On a spindle shaft running at 25,000 rpm, this part clamps the inner rings of the front bearings against a collar. It runs on an M40 x 1 thread and presses on a ring face with a 47 mm shoulder. The sleeve of a seal ring ends 9 mm forward of that face, and a fixed cover with a 56 mm bore surrounds the place. It is tightened from the tool side and locked, both before the cover and the seal ring go on, carries 400 N of thrust and must not work loose; 200 are needed a year.

Room is short in both directions, so the nut is a round one, 52 mm outside and 9 mm wide, with 2 mm of air to the fixed cover. A hexagon that fits a 56 mm bore would have less wall at its flats.

A pin spanner turns it by four 3 mm holes, 4 mm deep, on a 46 mm circle. Two opposed M4 threads take set screws that lock it on the shaft; being opposite each other, they keep it in balance. The last millimetre tapers to 46 mm, so the nut presses only on the inner ring's shoulder.

It is turned from 42CrMo4 and then drilled and blackened.

The model, in OpenSCAD:

```openscad
// Front nut.

$fn = 192;
eps = 0.01;

m4_d = 4;
drill_point = 140;
lead_in = 0.5;
front_bearing_bore = 40;  // 71908, a pair back to back
nut_thread = front_bearing_bore;
nut_d = 52;
nut_w = 9;
pin_circle_d = 46;
pin_d = 3;
pin_angles = [45, 135, 225, 315];
nut_pin_depth = 4;
nut_screw_z = 3.5;

function point_length(d, angle = drill_point) = d / 2 / tan(angle / 2);

// The room of a blind drilled hole, from z = 0 down.
module drilled(d, depth, angle = drill_point) {
    rotate_extrude()
        polygon([
            [0, eps],
            [0, -depth - point_length(d, angle)],
            [d / 2, -depth],
            [d / 2, eps]
        ]);
}

// z = 0 is the spanner's side, z = nut_w bears on the inner ring.
module nut_profile() {
    polygon([
        [nut_thread / 2, 0],
        [nut_d / 2 - lead_in, 0],
        [nut_d / 2, lead_in],
        [nut_d / 2, nut_w - 1],
        [pin_circle_d / 2, nut_w],
        [nut_thread / 2, nut_w]
    ]);
}

difference() {
    rotate_extrude() nut_profile();

    for (angle = pin_angles)
        rotate([0, 0, angle])
            translate([pin_circle_d / 2, 0, 0])
                rotate([180, 0, 0])
                    drilled(pin_d, nut_pin_depth);

    translate([0, 0, nut_screw_z])
        rotate([0, 90, 0])
            cylinder(d = m4_d, h = 2 * nut_d, center = true);
}
```
